A navigation scanner on top of a driverless truck must be set level after the truck is built, and stay so. This part carries it and is what gets tilted.

Datum: the scanner's vertical axis.

- Above: a 95 mm square riser with the scanner on it, about 2.5 kg in all. Four M5 screws on a 70 x 70 mm square come up from below.
- Below: three M6 studs stand on the truck's lid, one 62 mm behind the axis and two 56 mm ahead, 65 mm to each side. Nuts on the studs set the height.
- Gap to the lid: about 19 mm, which also holds nuts and screw heads.
- Vibration from wheels and floor joints; dry, indoors.
- Fitters adjust it with one spanner.
- 200 a year.

Three studs define a plane, so the plate cannot rock and each nut has a clear effect. With 118 mm between the rear stud and the front pair, one turn of an M6 nut at the rear tilts the scanner by 1/118, about half a degree.

The plate is 8 mm aluminium 6061, laser-cut and then drilled. That is stiff for 2.5 kg over such short spans, light at the top of the truck, and needs only anodising.

Its outline follows the studs: narrow at the single rear one, 156 mm wide across the front pair, 170 mm long in all. Rounded corners suit a part that hands work around.

The stud holes are 6.6 mm, which gives the plate room to tilt on upright studs. The scanner's four holes are 5.5 mm. All holes go straight through, since nuts and screws do the clamping.

The model, in CadQuery:

```python
"""Levelling plate."""

import cadquery as cq

CLEAR = {3: 3.4, 4: 4.5, 5: 5.5, 6: 6.6, 8: 9, 10: 11, 12: 13.5, 16: 17.5}  # ISO 273 medium

LEVEL_T = 8
LEVEL_STUDS = [(-62, 0), (56, -65), (56, 65)]


def both_sides(half):
    """Completes an outline that is symmetric about its first axis."""
    return half + [(x, -y, r) for x, y, r in reversed(half)]


# x, y, corner radius
corners = both_sides([(-74, 16, 8), (-50, 56, 10), (46, 78, 20), (70, 78, 8), (96, 48, 12)])

plate = cq.Workplane("XY").polyline([(x, y) for x, y, r in corners]).close().extrude(LEVEL_T)
for x, y, r in corners:
    plate = (
        plate.edges("|Z")
        .edges(cq.selectors.NearestToPointSelector((x, y, LEVEL_T / 2)))
        .fillet(r)
    )

plate = (
    plate.faces(">Z")
    .workplane(origin=(0, 0, 0))
    .pushPoints(LEVEL_STUDS)
    .hole(CLEAR[6])
    .faces(">Z")
    .workplane(origin=(0, 0, 0))
    .rarray(70, 70, 2, 2)
    .hole(CLEAR[5])
)

result = plate
```
